When a breaker's magnet pulls in, something must carry the armature's stroke out through the fixed core and knock the trip bar. That is this part. All distances are from the armature's front face at rest.

- Armature: steel, 6 mm across and 8.8 long, with a 2.0 mm bore right through. It moves with the part.
- Core: its face is 2.3 ahead. It has a recess 4.5 across and 0.5 deep, then a well 3.4 across whose bottom is 6.0 ahead, then a 2.2 mm hole.
- The armature must stop after 2.2 mm, with 0.1 mm of air left so that it can't stick.
- A return spring, 3.2 outside, 2.6 inside and 5.4 long at rest, stands in the well and pushes the armature back.
- Trip bar: 11.3 ahead. It has to be pushed at least 1 mm, and must not be touched at rest.

Quantity: 36,000 a year.

Steel would bridge the magnet's gap and lead flux past it, so the pin is brass. Its shape, a thin shank with a collar, can be headed in one blow without cutting waste.

The collar does two jobs. It is 4.2 mm across, so the 3.2 mm spring stands on it, and its edge lands on the ring round the 3.4 mm well. It is 0.6 mm thick in a recess 0.5 mm deep, which leaves the 0.1 mm of air between armature and core.

The shank is 2 mm thick, with 0.1 mm all round in the core's hole, and reaches 10.7 mm ahead of the armature. The bar is at 11.3, so the armature runs 0.6 mm free and then pushes for 2.2 - 0.6 = 1.6 mm, against the 1 mm needed. The free run also keeps the pin off the latch at rest.

Behind the collar a knurled end, 2.1 mm across and 4 mm long, grips in the armature's 2.0 mm bore.

CAD program (build123d, mm):

```python
"""Striker. Brass, so that it doesn't bridge the magnet's gap; its knurled end sits in the armature."""

from build123d import *

CHAMFER, EDGE_BREAK = 0.5, 0.3  # bevels of the shank's tip, and of the knurled end that enters the armature
STRIKER_D, STRIKER_KNURL, STRIKER_COLLAR, STRIKER_L = 2, (2.1, 4), (4.2, 0.6), 10.7


def turned(*profile):
    """A half section through the z axis, from (radius, z) points."""
    with BuildSketch(Plane.XZ) as section:
        Polygon(*profile, align=None)
    return section.sketch


STRIKER_PROFILE = [(0, -STRIKER_KNURL[1]), (STRIKER_KNURL[0] / 2 - EDGE_BREAK, -STRIKER_KNURL[1]), (STRIKER_KNURL[0] / 2, EDGE_BREAK - STRIKER_KNURL[1]), (STRIKER_KNURL[0] / 2, 0),
                   (STRIKER_COLLAR[0] / 2, 0), (STRIKER_COLLAR[0] / 2, STRIKER_COLLAR[1]), (STRIKER_D / 2, STRIKER_COLLAR[1]),
                   (STRIKER_D / 2, STRIKER_L - CHAMFER), (STRIKER_D / 2 - CHAMFER, STRIKER_L), (0, STRIKER_L)]

with BuildPart() as striker:
    revolve(turned(*STRIKER_PROFILE), Axis.Z)

result = striker.part
```
